One pinion is to serve both the traverse and the lift of a take-out robot, so we need 80 a year.

It runs on a hardened rack: module 3, 20° pressure angle, 19.53° helix, right-handed, 10 mm pitch along the rack, 29 mm wide. One turn must move the axis 200 mm. The reducer's shaft is 25 mm in diameter and 43 mm long from its shoulder, with an 8 × 7 × 40 mm key that stands 3 mm out. The rack's middle lies 36.5 mm from that shoulder. A washer, 34 mm in diameter and 6 mm thick, is screwed to the shaft's end and must hold the pinion without standing out.

The pinion is mounted on the reducer first, and both then go in through a 72 mm bore. Peak force at the rack is 3,700 N, reversing all day over three shifts, with grease from a brush or wheel.

200 mm a turn at 10 mm pitch means 20 teeth, left-handed to suit the rack. The tip diameter is 69.7 mm and passes the 72 mm bore; 21 teeth would measure 72.8 mm and would not.

The face is 27 mm wide, 1 mm inside the rack on each side. Tooth bending is about 3,700 / (27 × 3 × 0.34) = 134 MPa. Since the load reverses over three shifts against a hardened rack, I choose 16MnCr5, turned, hobbed and case-hardened.

A hub of 46 × 23 mm puts the middle of the teeth 36.5 mm from the shoulder. The keyway runs right through. At 118 N m the key presses on it with about 98 MPa, and 7 mm of hub remains above it. A recess, 35 mm wide and 6.5 mm deep, takes the washer inside the toothed end. A 1.5 mm fillet eases the step from hub to teeth.

CAD program (CadQuery, mm):

```python
"""Pinion."""

import math
import cadquery as cq


class Teeth:
    """A pinion and its rack."""

    def __init__(self, module, count, helix):
        self.module = module
        self.count = count
        self.helix = helix

    @property
    def pitch(self):
        return math.pi * self.module / math.cos(math.radians(self.helix))

    @property
    def radius(self):
        return self.pitch * self.count / (2 * math.pi)


HELIX = 19.528  # gives a round pitch along the rack: 200 mm for a turn of the pinion
MODULE_3 = Teeth(3, 20, HELIX)  # traverse and lift
PRESSURE_ANGLE, BACKLASH = 20, 0.15
LEAD_IN = 0.5  # chamfer on the hub's end, on its rim and at the bore
GEARBOX_SHAFT = (25, 43)
PINION_FACE, PINION_HUB, HUB_FILLET = 27, (46, 23), 1.5
KEY = (8, 7, 40)
KEYWAY_HUB = 3.3
WASHER_RECESS = (35, 6.5)
PINION_L = PINION_FACE + PINION_HUB[1]


def row(first, pitch, count):
    return [first + pitch * k for k in range(count)]


def gear_outline(section, teeth):
    """Draws an involute gear's transverse section on the workplane, with a gap toward +y."""
    pressure = math.atan(math.tan(math.radians(PRESSURE_ANGLE)) / math.cos(math.radians(teeth.helix)))
    base, tip, root = teeth.radius * math.cos(pressure), teeth.radius + teeth.module, teeth.radius - 1.25 * teeth.module
    start = max(base, root)

    def involute(radius):
        angle = math.acos(min(base / radius, 1))
        return math.tan(angle) - angle

    def point(radius, middle, side):
        angle = middle + side * ((teeth.pitch / 2 - BACKLASH) / (2 * teeth.radius) + involute(teeth.radius) - involute(radius))
        return (radius * math.cos(angle), radius * math.sin(angle))

    step = 2 * math.pi / teeth.count
    flank = [start + (tip - start) * (k / 4) ** 1.5 for k in range(5)]
    middles = row(math.pi / 2 + step / 2, step, teeth.count)
    section = section.moveTo(*point(root, middles[0], -1))
    for middle in middles:
        if root < start:
            section = section.lineTo(*point(start, middle, -1))
        section = (
            section
            .spline([point(radius, middle, -1) for radius in flank])
            .threePointArc(point(tip, middle, 0), point(tip, middle, 1))
            .spline([point(radius, middle, 1) for radius in reversed(flank)])
        )
        if root < start:
            section = section.lineTo(*point(root, middle, 1))
        section = section.threePointArc(point(root, middle + step / 2, 0), point(root, middle + step, -1))
    return section.close()


def helical_gear(teeth, width):
    """A gear about z, with its middle at z = 0; a positive helix is left-handed."""
    twist = math.degrees(width * math.tan(math.radians(teeth.helix)) / teeth.radius)
    section = cq.Workplane("XY", origin=(0, 0, -width / 2)).transformed(rotate=(0, 0, twist / 2))
    return gear_outline(section, teeth).twistExtrude(width, -twist)


teeth = MODULE_3

hub_d, hub_l = PINION_HUB
bore, recess = GEARBOX_SHAFT[0] / 2, WASHER_RECESS[1] - PINION_L

hub = (
    cq.Workplane("XZ")
    .moveTo(0, 0)
    .lineTo(hub_d / 2 - LEAD_IN, 0)
    .lineTo(hub_d / 2, -LEAD_IN)
    .lineTo(hub_d / 2, -hub_l + HUB_FILLET)
    .tangentArcPoint((hub_d / 2 + HUB_FILLET, -hub_l), relative=False)
    .lineTo(hub_d / 2 + 2 * HUB_FILLET, -hub_l)
    .lineTo(hub_d / 2 + 2 * HUB_FILLET, -hub_l - 1)
    .lineTo(0, -hub_l - 1)
    .close()
    .revolve(360, (0, 0, 0), (0, 1, 0))
)

shaft = (
    cq.Workplane("XZ")
    .polyline([
        (0, 0),
        (bore + LEAD_IN, 0),
        (bore, -LEAD_IN),
        (bore, recess),
        (WASHER_RECESS[0] / 2, recess),
        (WASHER_RECESS[0] / 2, -PINION_L),
        (0, -PINION_L),
    ])
    .close()
    .revolve(360, (0, 0, 0), (0, 1, 0))
)

keyway = (
    cq.Workplane("XY", origin=(0, 0, -PINION_L))
    .box(bore + KEYWAY_HUB, KEY[0], PINION_L, centered=(False, True, False))
)

pinion = (
    helical_gear(teeth, PINION_FACE)
    .translate((0, 0, -hub_l - PINION_FACE / 2))
    .union(hub)
    .cut(shaft)
    .cut(keyway)
)

result = pinion
```
